Two screws hold down the thin wooden back of a toy, and an adult undoes them to change the cells. This piece sits under each screw's head. Datum: the upper face of the back, on the screw's axis.

- The screw is M2.5 with a socket head, 4.5 mm in diameter and 2.5 mm high. The underside of the head must sit at 2.5 mm, so that the thread below reaches its full depth.
- The back is 2 mm plywood with a 2.9 mm hole. The head must not dent it.
- A hex key reaches the head from above.
- The head must not stand proud where small hands hold the toy.
- It should look at home on a wooden animal.
- 4,000 a year, for dry rooms.

The back is too thin to sink a 2.5 mm head into, so the ring supplies the depth. It is a plywood disc of 8.6 mm diameter and 5 mm height, to match the wood below. The outline is cut by laser, then the disc is drilled and counterbored, since the recess stops halfway.

The recess is 4.8 mm wide and 2.5 mm deep. The head sits flush with the top, with 0.15 mm of room all round, and 2.5 mm of wood remains beneath it. The wall round the head is 1.9 mm. The bore is 2.9 mm, like the hole in the back.

The head alone would press on 9 mm². Through the ring the same force spreads over 3.14/4 x (8.6² - 2.9²) = 51 mm² of the back, so the pressure falls to less than a fifth.

The model, in build123d:

```python
"""Ring."""

from build123d import *

PLAY = 0.3  # round the screw's head, on the diameter
RING_D, RING_H = 8.6, 5
RING_BORE_D, HEAD_D, HEAD_H = 2.9, 4.5, 2.5  # ISO 4762 M2.5
RING_RECESS_D = HEAD_D + PLAY
UP = (Align.CENTER, Align.CENTER, Align.MIN)

with BuildPart() as ring:
    Cylinder(RING_D / 2, RING_H, align=UP)
    with Locations((0, 0, RING_H)):
        CounterBoreHole(RING_BORE_D / 2, RING_RECESS_D / 2, HEAD_H)

result = ring.part
```
